- One sheet of the stator core in a small servomotor; the finished stack is 75 mm long.
- Outside: shrunk into an aluminium body with a 68.00 mm bore. It must still grip with both at 120 °C.
- Inside: a rotor of 37.0 mm diameter with eight poles turns at up to 3,000 rpm.
- Carries twelve coils, one round each tooth, each of 58 turns of 0.56 mm wire. Slot insulation is 0.25 mm thick.
- The coils are wound in place by a needle that needs a 2 mm free lane.
- 300,000 a year.

Eight poles at 3,000 rpm mean 200 Hz in the iron, so the core is thin insulated sheet: M400-50A, 0.5 mm thick. At 300,000 a year a progressive die pierces the slots and bore and blanks the outline. The strip comes with a bonding varnish that insulates the sheets and glues the stack.

The bore is 38 mm, for a 0.5 mm gap. Teeth are 5 mm wide with parallel sides. Each tooth's flux splits two ways, so the ring behind needs at least 2.5 mm; it has 3.0 mm at its thinnest, behind the middle of each slot. The 2.2 mm slot mouth lets the needle in. Inside its insulation a slot has about 72 mm², and 116 wires take 28.6 mm² of it, or 40%, which leaves the needle its lane.

The outside is 68.13 mm. Over 100 K the aluminium gains about 0.075 mm on the steel, so at 120 °C an outside of 68.09 mm would keep only 0.015 mm of grip in a bore of exactly 68.00 mm. A bore to H7 may be 0.03 mm larger, and such a stack would then be 0.015 mm loose. 68.13 mm leaves 0.025 mm of grip in the largest bore, and puts at most about 135 MPa into the cold body, where 6063-T6 yields at 170 MPa.

CAD program (build123d, mm):

```python
"""Lamination."""

import functools
import math
from build123d import *

STATOR_D = 68
LAMINATION_T, SHRINK_FIT = 0.5, 0.13  # still tight in a hot aluminium body whose bore is at the top of H7
TEETH, STATOR_BORE, TOOTH_W, SLOT_MOUTH = 12, 38, 5, 2.2
SLOT_TOP, SLOT_FLOOR = 20.5, 30  # along the tooth, from the axis
SLOT_R = 0.4
polar = lambda r, degrees: (r * math.cos(math.radians(degrees)), r * math.sin(math.radians(degrees)))


def rounded_outline(plane, points, radius):
    with BuildSketch(plane) as outline:
        Polygon(*points, align=None)
        fillet(outline.vertices(), radius)
    return outline.sketch


def slot_points(inset=0.0, mouth=True):
    """Corners of the slot that lies along +X, between two parallel-sided teeth."""
    c, s = polar(1, 180 / TEETH)
    top, floor, flank = SLOT_TOP + inset, SLOT_FLOOR - inset, TOOTH_W / 2 + inset
    half = [(u * c + flank * s, u * s - flank * c) for u in (top, floor)]
    if mouth:
        half = [(STATOR_BORE / 2 - 1.5, SLOT_MOUTH / 2), ((top - SLOT_MOUTH / 2 * s) / c, SLOT_MOUTH / 2), *half]
    return [*[(x, -y) for x, y in half], (floor / c, 0), *half[::-1], *([] if mouth else [(top / c, 0)])]


def slotted_ring(outside):
    with BuildSketch() as ring:
        Circle(outside / 2)
        Circle(STATOR_BORE / 2, mode=Mode.SUBTRACT)
        with PolarLocations(0, TEETH, 180 / TEETH):
            add(rounded_outline(Plane.XY, slot_points(), SLOT_R), mode=Mode.SUBTRACT)
    return ring.sketch


@functools.cache
def make_lamination():
    with BuildPart() as lamination:
        extrude(slotted_ring(STATOR_D + SHRINK_FIT), LAMINATION_T)
    return lamination.part


result = make_lamination()
```
